A slurry pump's cast casing is closed by a flat steel cover, and the joint between the two must hold gritty water at 2.5 bar. The casing's mouth is 196 mm across and the cover 236 mm, on one centre, with six M8 screws on a 216 mm circle. Two flats, 222 mm apart, trim the casing's face. The cover also carries the shaft, whose impeller runs only 0.8 mm from a wear plate, so the joint must close to a small and repeatable height. Oil may drip on it during service. The pump is opened for wear, and 40 new seals are needed a year besides spares.

The joint's height adds straight to the impeller's gap, so the gasket is thin: 1 mm of NBR, squeezed to about 0.8. NBR stands both water and oil. A flat ring needs no groove in the casting.

As cut, the inside is 196 mm, flush with the mouth, so no pocket collects grit, and the outside is 234 mm, 1 mm within the cover's edge. That makes a ring 19 mm wide, of which 13 mm bear at the middle of the casing's flats. The six 9 mm holes leave 5.5 mm of rubber toward the pressure and 4.5 mm outside, and the screws centre the ring. Rubber keeps its volume, so the squeeze to 0.8 mm pushes some 2 mm out at each edge: a soft lip in the mouth, more than 30 mm above the impeller, and about 1 mm beyond the cover outside. Neither does harm.

The pressure lifts the cover with 0.25 × 30,200 mm² = 7.5 kN, or 1.3 kN a screw, which M8 holds easily. At this number the ring is laser cut from sheet, without a die.

The model, in CadQuery:

```python
"""Cover gasket."""

import math
import cadquery as cq

CLEAR = {3: 3.4, 5: 5.5, 6: 6.6, 8: 9, 10: 11, 12: 13.5, 16: 17.5}
THIN_GASKET = 1
PUMP_TURN = 22
MOUTH_D = 196
COVER_D = 236


def polar(r, angle, about=(0, 0)):
    return (about[0] + r * math.cos(math.radians(angle)), about[1] + r * math.sin(math.radians(angle)))


def circle_of(d, count, start=0, about=(0, 0)):
    """Points on a pitch circle."""
    return [polar(d / 2, start + 360 * k / count, about) for k in range(count)]


COVER_BOLTS = circle_of(216, 6, 240 - PUMP_TURN)  # the casing's flats face +x and -x; the nearest screws stand 22 degrees off their middles


def make_cover_gasket():
    return (
        cq.Workplane("XY")
        .circle((COVER_D - 2) / 2)
        .circle(MOUTH_D / 2)
        .pushPoints(COVER_BOLTS)
        .circle(CLEAR[8] / 2)
        .extrude(THIN_GASKET)
    )


result = make_cover_gasket()
```
